Design the piece that hangs a worm gearmotor under the end of a 38 mm wide aluminium bar. Take the output axis at the back of the gearbox as datum, with z toward the wheel and y down. The gearbox is 46 × 32 × 21.5 mm, centred on x = −8. Its four M3 bosses end at z = 23.5, at x = −24 and 9, y = ±9, and a 12 mm output boss rises to z = 24.5. The bar runs above the gearbox and ends at z = 26. At z = 3 and 15, x = −19.5 or 3.5, it has either two M3 threads or two 3 mm dowels standing 2 mm proud; the pattern is mirrored from side to side. A clamp may squeeze gearbox and bar together with 750 N. The wheel, 39 mm beyond the bar's end, pushes up with 33 N and sideways with 15 N at the floor, 62 mm below the axis. One design serves all 2,000 a year, indoors.

A plate on the bosses and a flange under the bar make an L, which is one laser-cut blank of 2.5 mm S235 with a single bend, zinc plated.

Where the flange bends away from the bar, 4.5 mm inside its end, the wheel's moment is 33 × 43.5 + 15 × 80 = 2.6 N m. On a 46 mm width, 46 × 2.5² / 6 = 48 mm³, that gives 55 MPa.

The flange lies flat on the gearbox's side, so the clamp force passes straight through. The 2 mm inside radius ends level with the gearbox lid and clears its edge. The boss holes are 3.6 mm, so that the gearbox can be pushed up against the flange before its screws are tightened.

All four bar positions are drilled at 3.2 mm, which covers both sides and both ways of fixing. They are countersunk on the gearbox side, where a raised screw head would hold the gearbox off the flange. A 12.6 mm hole clears the output boss.

The part in FreeCAD (millimetres):

```python
"""Motor bracket."""

import math

import FreeCAD as App
import Part
from FreeCAD import Vector

LEAD_IN = 0.3
CASE_L = 46
CASE_W = 32
CASE_H = 19.5
LID_T = 2
SHAFT_OFFSET = 8
CASE_X = -SHAFT_OFFSET
LID_Z = CASE_H + LID_T
MOUNT_Z = LID_Z + 2
MOUNT_PITCH = (33, 18)
MOUNT_X = -7.5
MOUNT_HOLES = [(MOUNT_X + i * MOUNT_PITCH[0] / 2, j * MOUNT_PITCH[1] / 2) for i in (-1, 1) for j in (-1, 1)]
OUTPUT_BOSS_D = 12
BRACKET_T, BRACKET_BEND_R, BRACKET_TOP_W, BRACKET_DROP = 2.5, 2, 30, 17
BRACKET_RISE = CASE_W / 2 + BRACKET_T  # the gearbox's side lies flat on the flange
BRACKET_OUT = MOUNT_Z + BRACKET_T
BRACKET_HOLES_IN, LIP_Y = (11, 23), 11.5  # in from the bar's end, and to either side of its middle line
BRACKET_TOP_HOLES = [(CASE_X + side * LIP_Y, BRACKET_OUT - z) for side in (-1, 1) for z in BRACKET_HOLES_IN]
M3_FINE = 3.2
M3_COARSE = 3.6
M3_SINK_D = 6.72


def point(y, z):
    return Vector(CASE_X - CASE_L / 2, y, z)


# The L section, with both arcs of the bend about one centre
bend_y = BRACKET_T - BRACKET_RISE + BRACKET_BEND_R
bend_z = MOUNT_Z - BRACKET_BEND_R
outer_r = BRACKET_BEND_R + BRACKET_T
c45 = math.sqrt(0.5)

outer_start = point(-BRACKET_RISE, bend_z)
outer_mid = point(bend_y - outer_r * c45, bend_z + outer_r * c45)
outer_end = point(bend_y, BRACKET_OUT)
inner_start = point(bend_y, MOUNT_Z)
inner_mid = point(bend_y - BRACKET_BEND_R * c45, bend_z + BRACKET_BEND_R * c45)
inner_end = point(BRACKET_T - BRACKET_RISE, bend_z)
tip_top = point(BRACKET_DROP, BRACKET_OUT)
tip_bottom = point(BRACKET_DROP, MOUNT_Z)
flange_inner = point(BRACKET_T - BRACKET_RISE, BRACKET_OUT - BRACKET_TOP_W)
flange_outer = point(-BRACKET_RISE, BRACKET_OUT - BRACKET_TOP_W)

section = Part.Wire([
    Part.Arc(outer_start, outer_mid, outer_end).toShape(),
    Part.LineSegment(outer_end, tip_top).toShape(),
    Part.LineSegment(tip_top, tip_bottom).toShape(),
    Part.LineSegment(tip_bottom, inner_start).toShape(),
    Part.Arc(inner_start, inner_mid, inner_end).toShape(),
    Part.LineSegment(inner_end, flange_inner).toShape(),
    Part.LineSegment(flange_inner, flange_outer).toShape(),
    Part.LineSegment(flange_outer, outer_start).toShape(),
])
bracket = Part.Face(section).extrude(Vector(CASE_L, 0, 0))

bracket = bracket.cut(Part.makeCylinder(OUTPUT_BOSS_D / 2 + LEAD_IN, BRACKET_T, Vector(0, 0, MOUNT_Z)))
for x, y in MOUNT_HOLES:
    # the gearbox is pushed up against the flange, then screwed tight
    bracket = bracket.cut(Part.makeCylinder(M3_COARSE / 2, BRACKET_T, Vector(x, y, MOUNT_Z)))

for x, z in BRACKET_TOP_HOLES:
    # for two screws or two dowels, in the bar's pattern or its mirror image
    top = Vector(x, -CASE_W / 2, z)
    down = Vector(0, -1, 0)
    bracket = bracket.cut(Part.makeCylinder(M3_FINE / 2, BRACKET_T, top, down))
    bracket = bracket.cut(Part.makeCone(M3_SINK_D / 2, 0, M3_SINK_D / 2, top, down))

result = bracket
Part.show(result)
```
